- One of a pair on which a drone's 10 kg battery slides down and rests.
- Datum: middle of four M4 threads in the frame beam's upright face, at ±7 across and ±14 up. z is out from that face.
- The battery's end face passes at z = 25. It has an upright channel, 36 wide and 10 deep, open at the foot and closed above.
- Fully down, the closed end must rest 25 above the datum.
- The battery comes from above, held by its handle in gloved hands, and can't be aimed well.
- Each rail takes half its weight: 49 N, and 196 N in a 4 g landing.
- Mud and spray; no grease.
- 800 a year.

The rail must bridge 25 mm from the beam and then fill a 10 mm channel, so it is a block 34.5 high, which leaves 0.5 at the channel's bottom. I mould it in glass-filled nylon, which slides dry and doesn't rust.

The moulding draws off the beam face with 0.6° of draft. The base is 36.2 wide, and where the rail enters the channel 0.16 a side is left. Nylon swells when wet, so this needs a test.

Its upper end is tapered, 4 a side over 12 mm, and slopes back in front too, so a badly aimed battery finds its way. The closed end of the channel rests on what is left of that end. At 4 g the load stands about 28 out and pulls on the upper screws with at most 196 x 28 / 28, or about 0.2 kN.

A solid block would sink, so it is cored from the front down to a 3.5 floor, where the screw heads lie.

The model, in CadQuery:

```python
"""Battery rail. Drawn about its screws, standing on the beam; the battery's shoulder rests on its upper end."""

from math import radians, tan
import cadquery as cq

FRAME_Y = 205
BEAM_W = 30
BATTERY_W = 300
CHANNEL = (36, 10)
RAIL_Z = (516, 606)
RAIL_SCREW = (7, 14)
RAIL_SCREW_Z = 581
RAIL_LEAD = (4, 12)  # the rails' tops are tapered, and find the battery
RAIL_DRAFT = 0.6
CLEAR = {3: 3.4, 4: 4.5, 5: 5.5, 6: 6.6}

BEAM_IN = FRAME_Y - BEAM_W
RAIL_W, RAIL_H, RAIL_FLOOR = CHANNEL[0] + 0.2, BEAM_IN - BATTERY_W / 2 + CHANNEL[1] - 0.5, 3.5  # with its draft, 0.16 a side is left at the channel's mouth


def oblong(width, y0, y1, r):
    return cq.Sketch().push([(0, (y0 + y1) / 2)]).rect(width, y1 - y0).reset().vertices().fillet(r)


def rail_plan(low, high, inset):
    half, (across, along) = RAIL_W / 2 - inset, RAIL_LEAD
    corners = [(-half, low), (half, low), (half, high - along), (half - across, high), (across - half, high), (-half, high - along)]
    return cq.Sketch().polygon(corners + corners[:1]).vertices("<Y or >Y").fillet(2)


low, high = (z - RAIL_SCREW_Z for z in RAIL_Z)
top = high + (RAIL_H - CHANNEL[1]) * tan(radians(RAIL_DRAFT))

rail = cq.Workplane("XY").placeSketch(rail_plan(low, top, 0)).extrude(RAIL_H, taper=RAIL_DRAFT)

for plan in (
    oblong(RAIL_W - 6, low + 3.2, -44, 2),
    oblong(RAIL_W - 6, -41, -23, 2),
    rail_plan(-20, high - 3, 3),
):
    pocket = (
        cq.Workplane("XY", origin=(0, 0, RAIL_H))
        .placeSketch(plan)
        .extrude(RAIL_FLOOR - RAIL_H, taper=RAIL_DRAFT)
    )
    rail = rail.cut(pocket)

lead = (
    cq.Workplane("YZ")
    .polyline([
        (high - RAIL_LEAD[1], RAIL_H),
        (high + RAIL_LEAD[1], RAIL_H),
        (high + RAIL_LEAD[1], RAIL_H - 2 * RAIL_LEAD[0]),
    ])
    .close()
    .extrude(RAIL_W, both=True)
)
rail = rail.cut(lead)

screw_hole = cq.Solid.makeCone(CLEAR[4] / 2, (CLEAR[4] + 0.2) / 2, RAIL_FLOOR)
screw_holes = (
    cq.Workplane("XY")
    .rarray(2 * RAIL_SCREW[0], 2 * RAIL_SCREW[1], 2, 2)
    .eachpoint(lambda loc: screw_hole.moved(loc))
)
rail = rail.cut(screw_holes)

result = rail
```
